Needed: the outer skin of a flush hatch cover on a 2.5 m sailing drone, ten a year. It sheds sun, rain and waves. A stiff core, bonded under its top and set in 5 mm from the sides, carries the latch loads.

Datum: x aft from the stem, y from the middle, z from the deck (mm).

- The opening runs from x = 950 to 2,362, between fixed decks. Its ledge is at z = -35.
- The hull's half-width there is 147 at x = 950, 143 at 1,350, 129 at 1,750, 112 at 2,106 and 88 at 2,362. The cover continues the hull's sides.
- Its top is level with the deck.
- M5 latch studs pass at (974, ±125), (1,631, ±112) and (2,338, ±70).
- A post stands at x = 2,106, with three M5 screws on a 20 radius, one straight aft, and a central 12 cable way.
- A gasket and stops on the ledge set the closed height; the skin must not touch the ledge.

ASA stands sunlight without paint, and one vacuum-forming tool suits ten covers a year. The sheet goes into a hollow tool, because the outside has to line up with hull and decks.

The skin is 2 mm thick, since the core behind it does the stiffening. Its skirt is 33 mm deep and so ends 2 mm above the ledge, which leaves the height to gasket and stops. The walls lean in by 1.5° to release from the tool. At its foot the skirt is flush with the hull's sides and stands 1.5 mm clear of each deck, so the long cover can be lifted without jamming.

Upright corners have a 6 mm radius and the top edge 4 mm, which keeps the sheet from thinning at a sharp corner. After forming, nine 5.5 mm holes are drilled for the latches and the post, and one of 12 mm for the cable.

CAD program (CadQuery, mm):

```python
"""Aft cover."""

import math
import cadquery as cq

LENGTH, HALF_BEAM = 2500, 150
DEPTH = 255  # deck over the flat of the bottom
HULL_PLAN = [(0, 0), (0, 36), (45, 72), (130, 100), (330, 124), (700, 147), (1100, 153), (1600, 139), (2050, 118), (2290, 103), (2420, 82), (LENGTH, 42), (LENGTH, 0)]  # control polygon of the sheer
HULL_LINES = [(0, 0, 0, HALF_BEAM), (40, 2.5, 2.5, 147), (100, 6, 15, 143), (158, 40, 75, 140), (212, 140, 225, 129), (251, 340, 470, 88), (DEPTH, 500, 660, 46)]  # control rows: depth, bow drawn in, stern drawn in, half beam; the topsides flare to leave their tool
SEAM = 35  # the covers' seam under the deck
AFT_BAY = (950, 2362)
CLEAR = {3: 3.4, 4: 4.5, 5: 5.5, 8: 9}  # ISO 273 clearance holes
COVER_GAP, COVER_H, COVER_SKIN, COVER_EDGE_R, COVER_CORNER_R, COVER_DRAFT = 1.5, 33, 2, 4, 6, 1.5
AFT_LATCH_X, LATCH_IN = (974, 1631, 2338), 22
POST_X = 2106
POST_SCREW_R = 20
POST_WAY_D = 12


def faired(rows, t):
    """The point at t (0 to 1) of the cubic B-spline that has these control rows."""
    spans = len(rows) - 3
    knots = [0] * 3 + [k / spans for k in range(spans + 1)] + [1] * 3
    k = min(int(t * spans), spans - 1)
    near = rows[k:k + 4]
    for step in (1, 2, 3):
        shares = [(t - knots[k + j + step]) / (knots[k + j + 4] - knots[k + j + step]) for j in range(4 - step)]
        near = [[u + s * (v - u) for u, v in zip(a, b)] for a, b, s in zip(near, near[1:], shares)]
    return near[0]


def faired_at(rows, value):
    """The same curve, where its first column has this value."""
    low, high = 0, 1
    for _ in range(40):
        middle = (low + high) / 2
        low, high = (middle, high) if faired(rows, middle)[0] < value else (low, middle)
    return faired(rows, low)


def half_breadth(x, depth):
    _, bow, stern, half = faired_at(HULL_LINES, depth)
    return faired_at(HULL_PLAN, (x - bow) / (1 - (bow + stern) / LENGTH))[1] * half / HALF_BEAM


def corner_at(curve, radius, centre_x):
    """Where a corner's arc with its centre at this x touches the side: the curve's parameter there, and the centre's y."""
    low, high = curve.paramAt(0), curve.paramAt(1)
    for _ in range(50):
        middle = (low + high) / 2
        point, along = curve.positionAt(middle, mode="parameter"), curve.tangentAt(middle, mode="parameter")
        low, high = (middle, high) if point.x + radius * along.y < centre_x else (low, middle)
    point, along = curve.positionAt(low, mode="parameter"), curve.tangentAt(low, mode="parameter")
    return low, point.y - radius * along.x


def bay_outline(bay, inset, radius, ends):
    """The plan of a bay at the seam, drawn in from the hull's side and from its two ends."""
    xs = [bay[0] + ends + (bay[1] - bay[0] - 2 * ends) * k / 20 for k in range(21)]
    side = [(x, half_breadth(x, SEAM) - inset) for x in xs]
    curve = cq.Edge.makeSpline([cq.Vector(x, y) for x, y in side])
    other = cq.Edge.makeSpline([cq.Vector(x, -y) for x, y in side])
    u0, y0 = corner_at(curve, radius, xs[0] + radius)
    u1, y1 = corner_at(curve, radius, xs[-1] - radius)

    def corner(x, y, line, u):
        return cq.Edge.makeTangentArc(
            cq.Vector(x, y), cq.Vector(0, math.copysign(1, y)), line.positionAt(u, mode="parameter")
        )

    return cq.Wire.assembleEdges([
        corner(xs[0], y0, curve, u0),
        curve.trim(u0, u1),
        corner(xs[-1], y1, curve, u1),
        cq.Edge.makeLine(cq.Vector(xs[-1], y1), cq.Vector(xs[-1], -y1)),
        corner(xs[-1], -y1, other, u1),
        other.trim(u0, u1),
        corner(xs[0], -y0, other, u0),
        cq.Edge.makeLine(cq.Vector(xs[0], -y0), cq.Vector(xs[0], y0)),
    ])


def latch_places(stations):
    return [(x, side * round(half_breadth(x, SEAM) - LATCH_IN)) for x in stations for side in (-1, 1)]


def cover_form(bay, inset=0, below=0):
    """A cover as a solid with its top at z = 0, or the room under its skin."""
    def section(z):
        drawn_in = inset + (z + COVER_H) * math.tan(math.radians(COVER_DRAFT))
        outline = bay_outline(bay, drawn_in, COVER_CORNER_R - inset, drawn_in + COVER_GAP)
        return outline.moved(cq.Location(cq.Vector(0, 0, z)))

    form = cq.Solid.makeLoft([section(-COVER_H - below), section(-inset)])
    return cq.Workplane(obj=form).faces(">Z").edges().fillet(COVER_EDGE_R - inset)


bay = AFT_BAY

result = (
    cover_form(bay)
    .cut(cover_form(bay, COVER_SKIN, 1))
    .pushPoints(latch_places(AFT_LATCH_X))
    .hole(CLEAR[5], 2 * COVER_SKIN)
    .center(POST_X, 0)
    .hole(POST_WAY_D, 2 * COVER_SKIN)
    .polarArray(POST_SCREW_R, 0, 360, 3)
    .hole(CLEAR[5], 2 * COVER_SKIN)
)
```
